- Job: in a limit switch, pass the push of a hollow steel plunger on to a small button, and let the steel plunger travel on once the button has stopped.
- Datum: z = 0 is the upper face of a brass ring fixed in the steel plunger. The part is held down on this face.
- Ring: bore 3.2 mm, from z = −3 to 0.
- Pocket above the ring: 5 mm bore, roof at z = 13.
- Coil spring in the pocket: 4.7 outside, 3.5 inside. It needs 12 mm of length at rest and must stay centred.
- Button: flat head of 4.8 mm at z = −7.5, touching at rest.
- Motion: the ring and pocket slide up to 3.3 mm down over the part, 10 million times.
- Load: 4.9 N from the spring at rest, 10.4 N at full stroke.
- Coolant and oil get in; −10 to +80 °C.
- 100,000 a year.

The part slides in brass and steel with no sure lubrication, and it is lightly loaded: 10.4 N on a 3 mm stem is 1.5 MPa. Acetal suits that, and injection moulding gives the whole shape in one shot.

It is a round pin with a collar. The stem is 3.0 mm in the ring's 3.2 bore and 7.5 mm long, so it just meets the button at rest. The collar is 4.8 mm in the 5 mm pocket. It rests on the ring and carries the spring. At 1 mm thick it leaves exactly the 12 mm the spring needs.

Above the collar a 3 mm spigot, 3 mm high, centres the spring's 3.5 bore. Both ends have 0.3 mm chamfers, which lead the stem into the ring and the spigot into the spring.

The part lies in the mould with its axis in the parting plane, so neither side of the collar is an undercut. The gate sits on the spigot's tip, where nothing bears.

CAD program (OpenSCAD, mm):

```openscad
// Inner plunger.

$fn = 96;

POCKET_D = 5;
RETAINER_BORE = 3.2;
RETAINER_H = 3;
RETAINER_Z = 36;
INNER_HEAD_T = 1;
INNER_TOP = 4;
BUTTON_Z = 31.5;

STEM_R = (RETAINER_BORE - 0.2) / 2;
HEAD_R = (POCKET_D - 0.2) / 2;
TIP_R = 3 / 2;
BOTTOM = BUTTON_Z - RETAINER_Z - RETAINER_H;
CHAMFER = 0.3;

module inner() {  // origin under its head
    rotate_extrude()
        polygon([
            [0, BOTTOM],
            [STEM_R - CHAMFER, BOTTOM],
            [STEM_R, BOTTOM + CHAMFER],
            [STEM_R, 0],
            [HEAD_R, 0],
            [HEAD_R, INNER_HEAD_T],
            [TIP_R, INNER_HEAD_T],
            [TIP_R, INNER_TOP - CHAMFER],
            [TIP_R - CHAMFER, INNER_TOP],
            [0, INNER_TOP]
        ]);
}

inner();
```
